Datum: this gear's axis, z = 0 on the aluminium face that it stands on; mm.

- Job: carries the first wheel of a servo's gear train and drives the second, at 8,100 rpm and up to 26 N mm.
- Turns on a fixed hardened pin, 1.505 across.
- First wheel: bore 5.5, 1.5 thick, pushed on from below; it must run at z 0.8 to 2.3, above another wheel that ends at z 0.5.
- Second wheel: 33 teeth, module 0.3, 20 degrees, profile shift +0.35, tip 10.65, at 7.99 from the axis and z 3.1 to 4.7. Ratio 33 : 18.
- A plastic boss, 3.3 across at its end, comes down round the pin to z 4.35 and keeps the gear from lifting.
- Greased; needed 3,000 times a year.

A small bore that runs at 8,100 rpm on a hard pin needs a hard surface, so the part is 16MnCr5: turned, hobbed, case hardened, and lapped in the bore to 1.525 mm. That gives 0.02 mm of play before the wheel is pressed on.

From the bottom it has three steps. A foot 3.0 mm across and 0.75 mm long lifts the wheel to its level and rubs on a small radius. A seat 5.525 mm across takes the wheel. The 18 teeth follow, 6.5 mm across and 2.5 mm long, and cover the driven wheel's whole face. Their profile shift of +0.95 makes up the centre distance.

The hob runs over the seat as well. Its turned-down teeth stand 0.15 mm above the root and bite into the wheel's bore. A recess in the top, 4.1 mm across and 0.6 mm deep, lets the boss reach in without adding height, with 0.2 mm of end play.

CAD program (build123d, mm):

```python
"""Pinion 1. Here z = 0 is the underside of its foot; in the brief's heights that is z 0.05, as the gear floats within its end play."""

import math
from collections import namedtuple
from build123d import *

POCKET_FLOOR = 12.4
DECK = 16.0
CAP_TOP = 20.3
LEAD_IN = 0.3
Gear = namedtuple("Gear", "module teeth shift tip")
PRESSURE_ANGLE, BACKLASH = 20, 0.01  # backlash: off each gear's tooth thickness
WHEEL_1 = Gear(0.3, 32, -0.2, 10.05)
PINION_1, WHEEL_2 = Gear(0.3, 18, 0.95, 6.5), Gear(0.3, 33, 0.35, 10.65)
PINION_2, WHEEL_3 = Gear(0.3, 11, 0.55, 4.2), Gear(0.3, 31, 0.3, 10.05)
PINION_3, WHEEL_4 = Gear(0.3, 10, 0.55, 3.85), Gear(0.3, 33, 0.7, 10.85)
PINION_4 = Gear(0.4, 10, 0.55, 5.2)


def involute(angle):
    return math.tan(angle) - angle


def polar(radius, degrees, start=(0, 0)):
    return start[0] + radius * math.cos(math.radians(degrees)), start[1] + radius * math.sin(math.radians(degrees))


Wheel = namedtuple("Wheel", "gear z face bore recess")
WHEELS = {
    1: Wheel(WHEEL_1, 21.1, 1.5, 5.5, None),
    2: Wheel(WHEEL_2, 23.4, 1.6, 3.5, (4.6, 8.4)),
    3: Wheel(WHEEL_3, 21.1, 2.0, 3.5, (4.4, 7.8)),
    4: Wheel(WHEEL_4, 16.8, 4.0, 4.5, (5.7, 8.8)),  # at stall 77 N: 205 MPa at the root and 940 MPa on the flank
}
BORE_EDGE = 0.1
PIN_D = {1: 1.5, 2: 1.5, 3: 1.5, 4: 2.0}
PIN_PLAY = {1: 0.025, 2: 0.025, 3: 0.02, 4: 0.02}  # over the nominal size: the lapped bores, before the wheel's press fit closes them a little; closest where they add most to the backlash
FOOT_RELIEF = (1.7, 1.25)  # in pinion 3, below the reach of the tool that finishes its bore
SPIGOT_PRESS, END_PLAY = 0.025, 0.05
Pinion = namedtuple("Pinion", "gear z steps recess", defaults=[(0, 0)])
PINIONS = {
    1: Pinion(PINION_1, CAP_TOP + END_PLAY, [(3.0, 0.75), (WHEELS[1].bore + SPIGOT_PRESS, WHEELS[1].face), (PINION_1.tip, 2.5)], (4.1, 0.6)),
    2: Pinion(PINION_2, CAP_TOP + END_PLAY, [(2.8, 0.55), (PINION_2.tip, 2.5), (WHEELS[2].bore + SPIGOT_PRESS, WHEELS[2].face)]),
    3: Pinion(PINION_3, DECK + END_PLAY, [(2.55, 0.7), (PINION_3.tip, 4.35), (WHEELS[3].bore + SPIGOT_PRESS, WHEELS[3].face)]),
    4: Pinion(PINION_4, POCKET_FLOOR + END_PLAY, [(3.3, 0.2), (PINION_4.tip, 4.15), (WHEELS[4].bore + SPIGOT_PRESS, WHEELS[4].face), (3.2, 2.6)]),
}
UP = (Align.CENTER, Align.CENTER, Align.MIN)


def tooth_outline(gear):
    """Involute teeth, one of them on +X."""
    angle, pitch = math.radians(PRESSURE_ANGLE), gear.module * gear.teeth / 2
    base, root, tip = pitch * math.cos(angle), pitch + (gear.shift - 1.25) * gear.module, gear.tip / 2
    thickness = gear.module * (math.pi / 2 + 2 * gear.shift * math.tan(angle)) - BACKLASH

    def half(radius):
        return math.degrees(thickness / (2 * pitch) + involute(angle) - involute(math.acos(min(base / radius, 1))))

    radii, step = [root + (tip - root) * k / 5 for k in range(6)], 360 / gear.teeth
    with BuildLine() as tooth:
        Spline([polar(r, -half(r)) for r in radii])
        ThreePointArc(polar(tip, -half(tip)), polar(tip, 0), polar(tip, half(tip)))
        Spline([polar(r, half(r)) for r in reversed(radii)])
        ThreePointArc(polar(root, half(root)), polar(root, step / 2), polar(root, step - half(root)))
    return Face(Wire([edge.rotate(Axis.Z, k * step) for k in range(gear.teeth) for edge in tooth.edges()]))


def turned(steps, bore=0.0):
    """The half section of stacked diameters (diameter, length), in the XZ plane."""
    points, z = [(bore / 2, 0)], 0
    for diameter, length in steps:
        points += [(diameter / 2, z), (diameter / 2, z + length)]
        z += length
    with BuildSketch(Plane.XZ) as section:
        with BuildLine():
            Polyline(*points, (bore / 2, z), close=True)
        make_face()
    return section.sketch


def rims(part, z, diameter):
    """The circular edges of that diameter at that height."""
    return [e for e in part.edges().filter_by(GeomType.CIRCLE) if abs(e.radius - diameter / 2) < 0.004 and abs(e.arc_center.Z - z) < 0.004]


def drill_point(diameter):
    return diameter / 2 / math.tan(math.radians(59))


def pinion_length(k):
    return sum(length for _, length in PINIONS[k].steps)


k = 1

gear, _, steps, (recess, depth) = PINIONS[k]
bore, length = PIN_D[k] + PIN_PLAY[k], pinion_length(k)
blank, teeth = turned(steps, bore), tooth_outline(gear._replace(tip=gear.tip + 0.02))
with BuildPart() as part:
    revolve(blank, Axis.Z)
    if recess:
        with Locations((0, 0, length)):
            Hole(recess / 2, depth)
    chamfer(rims(part, length - depth, bore), BORE_EDGE)
    chamfer(rims(part, 0, bore), LEAD_IN)
    if k == 3:
        relief, deep = FOOT_RELIEF
        Cylinder(relief / 2, deep, align=UP, mode=Mode.SUBTRACT)
        with Locations((0, 0, deep)):
            Cone(relief / 2, 0, drill_point(relief), align=UP, mode=Mode.SUBTRACT)
    extrude(teeth, length, mode=Mode.INTERSECT)

result = part.part
```
